The palm rests on this middle cover of a folding knife, which should feel pleasant in frost, add little mass and close in a greased spring. With the pivot as origin, x to the butt and y to the back, it fills the handle between 4 mm steel end covers, from a seam through (13.8, 14) leaning 15° to one through (73.4, 14) leaning 17°, where the handle is 20 to 24 mm wide; it lies on a liner that takes M2 screws at (19.8, 9.4) and (66, 3.3), a third M2 screw at (44, 10.5) goes on into the spacer, and a 3.8 × 1.2 mm screw head already stands on the liner at (29.5, 10.5). The 1.8 mm wire lies 0.2 to 2.0 mm above the liner, runs back from the pivot through about (42, 1) and (73, −2), loops behind the screw at (66, 3.3) and returns to (69, 11.2); as the blade turns, the wire swings about 6 mm towards the belly at the front seam, and its tail can slide 11 mm forward. 30,000 scales a year are wanted.

Wood is warm to the touch and about a tenth of steel's weight. Maple is routed on both faces with the grain along the handle, then stained black and lacquered.

The outside is a pillow. It is 5.2 mm thick in the middle, falls to 4.1 mm at the seams so that it ends less than 0.5 mm above the bevelled steel, and rolls down about 1.7 mm towards back and belly.

Inside, a pocket 2.2 mm deep gives the wire room to move and leaves 3 mm of wood over it along the crown, thinning to 1.9 mm at the seams and to 1.2 mm where the pocket nears the belly at the front seam and the back at the rear seam. The pocket bends round the screw at (66, 3.3), so that each of the three screw heads stands on 2.8 mm of solid wood.

The screws pass through 2.2 mm clearance holes, because threads in wood this thin would strip. A blind hole 4.2 mm wide and 1.5 mm deep clears the head that stands on the liner.

The part in FreeCAD (millimetres):

```python
"""Upper scale."""

import math

import FreeCAD as App
import Part
from FreeCAD import Vector

SCALE_T = 5.2
BACK = (-8.4, 13.5), (50, 14.4), (88.6, 14.1)
CHIN, BUTT, BELLY_R = (-1.5, -11.2), (106.5, -18.9), 166
FRONT_JOINT, REAR_JOINT = ((13.8, 14), 15), ((73.4, 14), 17)  # a point on each seam, and its slant
SCALE_CROWN, SCALE_ROLL, SCALE_END_DROP, SCALE_TRIM = 2.4, 3, 1.1, 0.15
SCALE_SCREWS = [(19.8, 9.4), (66, 3.3)]
UPPER_FRAME = (44, 10.5)  # this ends in the backspacer
UPPER_LINER_SCREW = (29.5, 10.5)
SCREW_CLEAR, SCREW_BORE, SCREW_SEAT = 2.2, 4.2, 2.8
HEAD_ROOM = 1.5  # in each scale, over the liner's screw
POCKET = [(-6.8, -1.8), (-4.2, -6.8), (2, -6.8), (36, -4.1), (70, -4.7), (88, -2.2), (92, 6), (88.6, 12.6), (56.8, 12.6), (56.8, 9),
          (62, 9), (70, 6.5), (70, 1.8), (63.5, 0.3), (42, 1.9), (3.3, 4.1), (4.3, -1.5)]  # it runs on into both end covers, and leaves a land under the rear scale screw
POCKET_DEPTH, POCKET_R = 2.2, 1.6


def polar(r, angle):
    return Vector(r * math.cos(math.radians(angle)), r * math.sin(math.radians(angle)), 0)


def seam(at, slant):
    """The upright plane of a seam between bolster and scale; its normal points to the butt."""
    return App.Placement(at, App.Rotation(polar(1, slant + 90), Vector(0, 0, 1), polar(1, slant)))


def scale_dome(blank, rows=13):
    """A pillow from seam to seam, a little wider than the handle: full in the middle, falling to the bolsters."""
    (front, front_slant), (rear, rear_slant) = FRONT_JOINT, REAR_JOINT
    sections = []
    for u in [n / (rows - 1) for n in range(rows)]:
        plane = seam(Vector(*front) * (1 - u) + Vector(*rear) * u, front_slant * (1 - u) + rear_slant * u)
        across = Part.makeLine(plane.multVec(Vector(-50, 1, 0)), plane.multVec(Vector(50, 1, 0))).common(blank)
        to_local = plane.inverse()
        ends = sorted(to_local.multVec(end.Point).x for end in across.Vertexes)
        belly, back = ends[0], ends[-1]
        belly, back, top = belly - SCALE_TRIM, back + SCALE_TRIM, SCALE_T - SCALE_END_DROP * (2 * u - 1) ** 6
        crown = [
            (belly, top - SCALE_CROWN),
            *[(x, top + SCALE_CROWN / 15) for x in (belly, belly + SCALE_ROLL, back - SCALE_ROLL, back)],
            (back, top - SCALE_CROWN),
        ]
        poles = [plane.multVec(Vector(x, y, 0)) for x, y in crown]
        curve = Part.BezierCurve()
        curve.setPoles(poles)
        base = [plane.multVec(Vector(x, -1, 0)) for x in (back, belly)]
        sides = Part.makePolygon([poles[-1], *base, poles[0]])
        sections.append(Part.Wire([curve.toShape(), *sides.Edges]))
    return Part.makeLoft(sections, True, False, False, 8)


# the handle's back and belly, with plain ends beyond the seams
back_start, back_mid, back_end = [Vector(x, y, 0) for x, y in BACK]
chin, butt = Vector(*CHIN, 0), Vector(*BUTT, 0)
chord = chin - butt
sagitta = BELLY_R - math.sqrt(BELLY_R ** 2 - (chord.Length / 2) ** 2)
belly_mid = (chin + butt) * 0.5 + Vector(chord.y, -chord.x, 0) * (sagitta / chord.Length)
outline = Part.Wire([
    Part.Arc(back_start, back_mid, back_end).toShape(),
    Part.makeLine(back_end, butt),
    Part.Arc(butt, belly_mid, chin).toShape(),
    Part.makeLine(chin, back_start),
])
blank = Part.Face(outline).extrude(Vector(0, 0, SCALE_T + 1))
wood = blank.common(scale_dome(blank))

# counterbored from outside
cuts = []
for x, y in SCALE_SCREWS + [UPPER_FRAME]:
    hole = Part.makeCylinder(SCREW_CLEAR / 2, 2 * SCREW_SEAT + 1, Vector(x, y, -1))
    bore = Part.makeCylinder(SCREW_BORE / 2, SCREW_SEAT, Vector(x, y, SCREW_SEAT))
    cuts += [hole, bore]
for tool in cuts:
    wood = wood.cut(tool)

# a blind hole and the spring's pocket in the inner face
room = Part.makeCylinder(SCREW_BORE / 2, HEAD_ROOM, Vector(*UPPER_LINER_SCREW, 0))
pocket = Part.Face(Part.makePolygon([Vector(x, y, 0) for x, y in POCKET + POCKET[:1]]))
spring_pocket = pocket.extrude(Vector(0, 0, POCKET_DEPTH))
corners = [e for e in spring_pocket.Edges if abs(e.Vertexes[0].Z - e.Vertexes[-1].Z) > POCKET_DEPTH / 2]
spring_pocket = spring_pocket.makeFillet(POCKET_R, corners)

result = wood.cut(room).cut(spring_pocket)
Part.show(result)
```
